Where two links of a robot arm meet, a groove runs round the joint. Fitters need it open to reach the coupling's screws; the rest of the time it has to be closed against dust, oil mist and splashes.

- The groove is 6 mm wide. One wall, 118 mm across, stands still against the cover. The other, also 118 mm, turns against it by up to a full turn each way at 180°/s.
- At the groove's floor lies a slit PTFE ring, 114.2 mm outside and 5.8 mm wide. The cover has to hold that ring closed.
- The cover goes on and comes off by hand, over the 118 mm wall, and can be used again. It can be slipped over the open end of a link before the two are joined, and waits beside the groove while the screws are tightened.
- It may stand up to 2 mm proud of the walls.
- Yearly need: 900.

An endless rubber ring covers the groove, grips the slit ring and needs no fastener. It has to be on the link before the joint is coupled, so a torn one can be replaced only with the links apart. It is moulded 112.7 mm inside, so it sits on the 114.2 mm ring with 1.3% of stretch. That is twice the moulding's tolerance, so even a ring at the large limit still grips. Passing the 118 mm wall takes just under 5%, easy by hand.

A plain band needs 0.5 mm of play in the 6 mm groove so that it doesn't drag on the turning wall. But that play is a way in, and the PTFE ring behind it leaves 0.2 mm too: a plain band sheds most of a splash, but what lands on the gap creeps in, and oil mist and fine dust get through too. So this one has a lip on the side toward the turning wall, 0.4 mm thick, rooted at the bore and leaning outward. In a gap of 0.5 mm the lip would have next to no room to bend, so the band's body is 5 mm wide and leaves 1 mm. The lip reaches 1.5 mm, so the wall bends it back by a third and it touches lightly all round. Its push keeps the band's other side against the still wall. The band has to go on with the lip toward the turning wall; the other way round, its body would rub there. As moulded it is 119.2 mm outside. Stretched on, it stands a little over 1 mm proud of the walls, and the walls keep it from slipping off.

NBR withstands the oil mist. The simple section suits a compression mould, which is cheap enough for 900 a year. The lip is moulded with it, as soft rubber springs out of so small an undercut.

The model, in CadQuery:

```python
"""Large band."""

import cadquery as cq

RING_SEAT = 1  # step on a coupling's rim under the slide ring
SLIDE_RING_T, BAND_PROUD = 1, 0.6
BAND_PLAY, BAND_STRETCH = 1, 0.013  # the play gives the lip room to bend; the stretch is twice the moulding's tolerance
LIP_FOOT, LIP_LEAN, LIP_REACH = 0.42, 0.5, 1.5  # the band's lip, 0.4 thick; drawn free, and bent back 0.5 by the turning wall

r, gap, band_t = 59, 5, 2.5
ring_r = r + BAND_PROUD - band_t - SLIDE_RING_T
band_r = (ring_r + SLIDE_RING_T) * (1 - BAND_STRETCH)


def band_outline():
    """A ring with a lip at its bore, which leans outward and touches the turning wall."""
    outer = r + BAND_PROUD
    width = gap + RING_SEAT - BAND_PLAY
    tip, end = band_r + LIP_LEAN, width + LIP_REACH
    return [
        (band_r, 0),
        (outer, 0),
        (outer, width),
        (band_r + LIP_FOOT, width),
        (tip + LIP_FOOT, end),
        (tip, end),
        (band_r, width),
    ]


result = cq.Workplane("XZ").polyline(band_outline()).close().revolve(360, (0, 0), (0, 1))
```
